We need the top panel of a pool robot's sewn filter bag. Dirty water is below it and the pump draws from above, 18 cubic metres an hour through the whole bag. The other panels can't give enough cloth, so this one must bring at least 0.19 m² within a plan of 275 (x) by 283 mm with corners of 22 mm radius. Around its centre it needs an opening of 146 (x) by 164 mm for a rigid cage that surrounds the motor; the cage's 7 mm rim is stitched on round it. Below the panel, 4 mm wire supports run along y at x = ±96 and touch its underside. Intake flaps swing up to 76 mm below its top face. Rigid inserts up to 8 mm thick may be stitched in wherever suction could close two layers. The edge is sewn to a side wall that can be cut to any outline. Output is 20,000 a year.

Laid flat, the plan less its opening gives only 0.05 m², so the panel has to be folded. Four pleats, each 72 mm deep, bring it to about 0.21 m².

The intake flaps limit the depth: with its 1 mm of cloth a pleat ends 73 mm below the top, 3 mm clear of an open flap. The pleats run along y at x = ±84 and ±108. That puts one on each side of every support wire, with 14 mm between them for the wire, and starts the inner ones 7 mm from the opening, where the cage's rim ends. Each is 8 mm wide inside, which takes a stitched-in spacer, and stays open at both ends for the side wall to follow.

The material is 1 mm needle felt. It is cut flat in one piece on a steel-rule die, opening included, and then folded, so the pleats themselves need no seams. The part is drawn without seam allowance, so the die must add the overlock's, about 5 mm, along the outer edge.

The part in CadQuery (millimetres):

```python
"""Filter bag. The top panel, folded into four deep pleats, with an opening for the motor's cage.

z runs up from the pool floor, so the panel's top face lies at z = 131.
"""

import cadquery as cq

WALL = 2.8  # hood and base
THIN = 2.5  # valve, nozzles, handle, flaps
FLOOR_Z = 12
TUB_X, TUB_Y, TUB_R = 142, 146, 26
INSIDE_Z = FLOOR_Z + WALL
HOLDER_INSET = 9.2
HOLDER_H = 24
HOLDER_LIP = 3.9
CORD_D = 6
BAG_T, BAG_TOP, FOLD_R, PLEATS, PLEAT_W, PLEAT_Z = 1, 131, 2, (-108, -84, 84, 108), 8, 59
BAG_X, BAG_Y, BAG_R = [size - HOLDER_INSET + HOLDER_LIP for size in (TUB_X, TUB_Y, TUB_R)]  # inside the cloth
WELL_X = 73
WELL_Y = 82
LIP_Z = INSIDE_Z + HOLDER_H - THIN
HEM_Z = LIP_Z - CORD_D - 1


def block(x, y, z0, z1, r):
    """A box from -x to x, -y to y and z0 to z1, with rounded upright edges."""
    return (
        cq.Workplane("XY", origin=(0, 0, z0))
        .rect(2 * x, 2 * y)
        .extrude(z1 - z0)
        .edges("|Z")
        .fillet(r)
    )


def bag_plan(grow):
    """All that lies within the bag's wall, or grown by the cloth, within its clean face."""
    return block(BAG_X + grow, BAG_Y + grow, HEM_Z, BAG_TOP, BAG_R + grow)


def under_pleats(grow):
    """All that lies under the bag's top panel, or grown by the cloth, under its clean face."""
    top, w = BAG_TOP - BAG_T + grow, PLEAT_W / 2 + BAG_T - grow
    pleats = (
        cq.Workplane("XZ")
        .pushPoints([(x, PLEAT_Z + PLEAT_W / 2 + top / 2) for x in PLEATS])
        .slot2D(top + 2 * w, 2 * w, 90)
        .extrude(TUB_Y, both=True)
    )
    return (
        cq.Workplane("XY")
        .box(2 * TUB_X, 2 * TUB_Y, top, centered=(True, True, False))
        .cut(pleats)
        .edges("|Y")
        .edges(">Z")
        .edges("not (<X or >X)")
        .fillet(FOLD_R + grow)
    )


result = (
    under_pleats(BAG_T)
    .cut(under_pleats(0))
    .intersect(bag_plan(BAG_T))
    .cut(block(WELL_X, WELL_Y, BAG_TOP - BAG_T, BAG_TOP, FOLD_R))
)
```
